Back half of a toy robot's oval head, 88 wide and 63 high. It is the half into which everything else is laid. 200,000 a year.

Datum: head centre; x left, y back, z up, mm.
- Front shells: meet this part at y 0, with a rebate 1.6 deep starting 0.85 below the skin. Their 2.6 screw bosses end at y −6, at (±14, 21.5) and (±23, −19).
- Visor: two sockets, 2.6 wide, open backward at (±31, −10, 0).
- Ear caps: 14.8 wide, on the x axis, inner face x ±39.3; the inner flange is 17.6 wide.
- Neck collar: 31.6 thick. Its flange is 40.4 wide, from z −25 to −22.8, with flats at y ±18.

The neck passes 0.65 N m when a child twists the head against its stop. An ear may be knocked inward with 30 N. No screws may show from the front.

Both loads reach this shell, so its ribs matter more than its 1.8 mm wall. It is one ABS injection moulding.

Two slotted ribs at x ±8 take the collar's flange and bear on its flat; the front shell has the same. Twisting loads one rib in front and one behind, 0.65/0.016 = 41 N each, about 13 MPa on a rib 1.4 mm thick. Two low ribs under the flange's sides stop the head from rocking.

Behind each ear cap stand two ribs, 0.2 mm from its inner face. A 30 N knock presses on about 19 mm², or 1.6 MPa. It bends the ribs harder, as they stand out from the back wall: 15 N each, 10.6 mm from the root, on a section 1.3 mm thick and 7.1 mm deep, gives about 15 MPa. ABS yields at about 40 MPa.

Four deep wells lead the screws in from the back. A lip, 0.8 mm thick and 1.4 mm high, enters the front shells' rebate and aligns the seam. Two posts end in 2.4 mm pegs that hold the visor, with 0.1 mm of play a side.

The part in build123d (millimetres):

```python
"""Head rear."""

import math
from bisect import bisect
from functools import cache
from itertools import accumulate
from build123d import *

WALL = 1.8
THIN = 1.6  # floor under each screw's head
DRAFT = 1.0
RIB_DRAFT = 0.6
LEAD_IN = 0.3
PLAY = 0.2  # behind the ear caps, and from the seam to the low ribs
SEAM = 0.1
LIP, LIP_HEIGHT = 0.8, 1.4  # half-wall lip along the seams
BIG, SMALL = 2.6, 2.0  # thread-forming screws
WELL = {BIG: 5.4, SMALL: 4.3}
WELL_WALL = 1.2
PEG = 2.4  # moulded locating pegs
PEG_LENGTH = 3.4
HEAD_Z = 189.4
HEAD_A = 44.0  # half width
HEAD_R = 31.5
HEAD_N = 2.15  # fullness from ear to ear
CROWN_N = 2.1  # over the crown
JAW_N = 2.8  # under the jaw
EAR_R, EAR_X = 7.4, (39.3, 45.8)
EAR_FLANGE_R = 8.8
EAR_FLAT = 4.6
EAR_RIB_Z, EAR_RIB = 6.4, 7.0  # height and depth of the ribs that back each cap
BROW_SCREW = (14.0, 21.5)
CHIN_SCREW = (23.0, -19.0)
HEAD_JOINT_Y = -6.0
VISOR_PEG_X, VISOR_PEG_Y = 31.0, -10.0
NECK_R = 15.8
NECK_Z = (144.6, 166.6)
NECK_FLANGE = 2.2
NECK_FLANGE_FLAT = 18.0
NECK_KEY_X, NECK_KEY = 8.0, 1.4  # ribs in the head that bear on the flats
NECK_KEY_LUG = 5.0  # they stand so high over the flange, and bear a push on the crown
NECK_STAY_X = 17.4  # low ribs under the sides of the flange


def tan(degrees):
    return math.tan(math.radians(degrees))


def polar(r, degrees):
    return r * math.cos(math.radians(degrees)), r * math.sin(math.radians(degrees))


def level(z):
    return Plane.XY.offset(z)


def across(y):
    """The plane of x and z at y; its normal points to the front."""
    return Plane.XZ.offset(-y)


def pairs(spots):
    return [(way * u, v) for u, v in spots for way in (1, -1)]


def rect(u0, u1, v0, v1, r=0.0):
    (u0, u1), (v0, v1) = sorted((u0, u1)), sorted((v0, v1))
    return [(u0, v0, r), (u1, v0, r), (u1, v1, r), (u0, v1, r)]


def outline(corners, grow=0.0):
    """Lines and arcs round the corners, moved outward by grow."""
    points, bends = [Vector(u, v) for u, v, _ in corners], []
    hand = math.copysign(1, sum(a.cross(b).Z for a, b in zip(points, points[1:] + points[:1])))
    for k, p in enumerate(points):
        a, b = (p - points[k - 1]).normalized(), (points[(k + 1) % len(points)] - p).normalized()
        turn = math.atan2(a.cross(b).Z, a.dot(b))
        q = p + Vector(a.Y + b.Y, -a.X - b.X) * (hand * grow / (1 + a.dot(b)))
        r = corners[k][2] and max(corners[k][2] + grow * math.copysign(1, turn * hand), 0.25)
        run = r * math.tan(abs(turn) / 2)
        bends.append((q - a * run, q + (b - a).normalized() * (r / math.cos(turn / 2) - r), q + b * run) if r else (q,))
    edges = []
    for bend, following in zip(bends, bends[1:] + bends[:1]):
        if len(bend) == 3:
            edges.append(Edge.make_three_point_arc(*bend))
        if (following[0] - bend[-1]).length > 1e-6:
            edges.append(Edge.make_line(bend[-1], following[0]))
    return edges


def prism(plane, corners, length, draft=0.0, grow=0.0):
    """The outline drawn along the plane's normal; it spreads by the draft, or narrows by a negative one."""
    near = plane * Wire(outline(corners, grow))
    if not draft:
        return Solid.extrude(Face(near), plane.z_dir * length)
    return Solid.make_loft([near, plane.offset(length) * Wire(outline(corners, grow + abs(length) * tan(draft)))], ruled=True)


def brick(x0, x1, y0, y1, z0, z1):
    return prism(level(z0), rect(x0, x1, y0, y1), z1 - z0)


def turned(at, way, points):
    """A round feature from (radius, distance) points, about the line from at along way."""
    section = Face(Wire.make_polygon([(r, 0, h) for r, h in points]))
    return Plane(at, z_dir=way) * Solid.revolve(section, 360, Axis.Z)


def rod(at, way, length, d, draft=0.0):
    return turned(at, way, [(0, 0), (d / 2, 0), (d / 2 + length * tan(draft), length), (0, length)])


def peg(at, way, d=PEG, length=PEG_LENGTH):
    return turned(at, way, [(0, -0.5), (d / 2, -0.5), (d / 2, length - LEAD_IN), (d / 2 - LEAD_IN, length), (0, length)])


def well(at, way, length, screw):
    """The tube that sinks a screw's head, from the face that bears on the boss outward."""
    return rod(at, way, length, WELL[screw] + 2 * WELL_WALL, RIB_DRAFT)


def well_bore(at, way, length, screw):
    r, clear = WELL[screw] / 2, screw / 2 + 0.15
    return turned(at, way, [(0, -0.1), (clear, -0.1), (clear, THIN), (r, THIN), (r + (length - THIN) * tan(RIB_DRAFT), length), (0, length)])


def trimmed(features, outside):
    """Ribs and bosses, ended inside the wall that they grow from."""
    return [solid for feature in features for solid in feature.cut(outside).solids()]


def arch(half, rise, powers, lean=DRAFT):
    """Half a superellipse from (half, 0) over (0, rise) to (-half, 0), closed by its chord; it leans in from the chord by the draft."""
    fine, lean, count = [], min(tan(lean) * abs(rise), 0.5 * half), 16
    for k in range(401):
        c, s = math.cos(k * math.pi / 400), math.sin(k * math.pi / 400) * (0 < k < 400)
        size = (abs(c) ** powers[c < 0] + s ** powers[c < 0]) ** (-1 / powers[c < 0])
        fine.append(Vector((half - lean * s * size) * c * size, rise * s * size))
    run = [0, *accumulate((b - a).length for a, b in zip(fine, fine[1:]))]
    spots = [(bisect(run, s := run[-1] * k / count) - 1, s) for k in range(1, count)]
    points = [fine[0], *(fine[i] + (fine[i + 1] - fine[i]) * ((s - run[i]) / (run[i + 1] - run[i])) for i, s in spots), fine[-1]]
    ways = [Vector(-lean, way * rise).normalized() * (run[-1] / count) for way in (1, -1)]
    return Wire([Edge.make_spline(points, ways, parameters=list(range(count + 1)), scale=False), Edge.make_line(points[-1], points[0])])


REAR = 1


@cache
def head_body(depth, side):
    sections = []
    for k in range(19):
        c, s = polar(1, 9 + 9 * k)
        size = (abs(c) ** HEAD_N + s ** HEAD_N) ** (-1 / HEAD_N)
        r = (HEAD_R - depth) * s * size
        sections.append(Plane(((HEAD_A - depth) * c * size, 0, 0), x_dir=(0, 0, 1), z_dir=(-1, 0, 0)) * arch(r, side * r, (CROWN_N, JAW_N), DRAFT / s))
    return Solid.make_loft(sections)


TO_FRONT = (0, -1, 0)
TO_REAR = (0, 1, 0)
DOWN = (0, 0, -1)
COLLAR_SEAT = (NECK_Z[1] - NECK_FLANGE - HEAD_Z, NECK_Z[1] - HEAD_Z)


@cache
def outside_head(depth, side):
    return prism(across(0), rect(-60, 60, -60, 60), -side * 60) - head_body(depth, side)


def head_openings():
    """For the ear caps and the neck."""
    return [rod((way * EAR_X[0], 0, 0), (way, 0, 0), 9, 2 * (EAR_R + SEAM)) for way in (1, -1)] + [rod((0, 0, COLLAR_SEAT[0] - SEAM), DOWN, 12, 2 * (NECK_R + SEAM))]


def head_lip(inner, outer):
    """The band of the seam between two depths below the skin."""
    rim = lambda depth: head_body(depth, REAR).faces().filter_by(GeomType.PLANE).sort_by(SortBy.AREA)[-1]
    band = Solid.extrude(rim(outer), (0, -LIP_HEIGHT - (inner > WALL) * PLAY, 0))
    return band - Solid.extrude(rim(inner).moved(Pos(0, 1, 0)), (0, -5, 0))


def collar_ribs(side):
    """Two slotted ribs that take the collar's flange and key it, and in the rear half two low ones that keep the head from rocking on it."""
    ribs = []
    for way in (1, -1):
        x = way * NECK_KEY_X
        rib = prism(across(side * (NECK_R - 0.6)), rect(x - NECK_KEY / 2, x + NECK_KEY / 2, -HEAD_R, COLLAR_SEAT[1] + NECK_KEY_LUG), -side * 15, RIB_DRAFT)
        ribs.append(rib - prism(across(0), rect(-10, 10, COLLAR_SEAT[0] - SEAM, COLLAR_SEAT[1] + SEAM), -side * (NECK_FLANGE_FLAT + SEAM)))
        if side == REAR:
            x = way * NECK_STAY_X
            ribs.append(prism(across(PLAY), rect(x - NECK_KEY / 2, x + NECK_KEY / 2, -HEAD_R, COLLAR_SEAT[0] - SEAM), -20, RIB_DRAFT))
    return ribs


def head_wells(feature):
    return [feature((x, HEAD_JOINT_Y, z), TO_REAR, 36, BIG) for x, z in pairs([BROW_SCREW, CHIN_SCREW])]


with BuildPart() as shell:
    add(head_body(0, REAR))
    add(head_body(WALL, REAR), mode=Mode.SUBTRACT)
    add(head_lip(WALL - SEAM / 2, WALL - LIP - SEAM / 2).cut(brick(-60, 60, -5, 5, -EAR_FLANGE_R - 1, EAR_FLANGE_R + 1), brick(-NECK_R - 2, NECK_R + 2, -5, 5, -40, 0)))
    posts = [rod((x, VISOR_PEG_Y, 0), TO_REAR, 34, 3.6, RIB_DRAFT) for x in (VISOR_PEG_X, -VISOR_PEG_X)]
    ear_ribs = [prism(across(1 - EAR_FLAT), rect(way * (EAR_X[0] - EAR_RIB), way * (EAR_X[0] - PLAY), z - 0.5, z + 0.5), -28, RIB_DRAFT) for way in (1, -1)
                for z in (EAR_RIB_Z, -EAR_RIB_Z)]
    add(trimmed(head_wells(well) + posts + ear_ribs + collar_ribs(REAR), outside_head(WALL / 2, REAR)))
    add([peg((x, VISOR_PEG_Y, 0), TO_FRONT) for x in (VISOR_PEG_X, -VISOR_PEG_X)])
    add(head_wells(well_bore) + head_openings(), mode=Mode.SUBTRACT)

result = shell.part
```
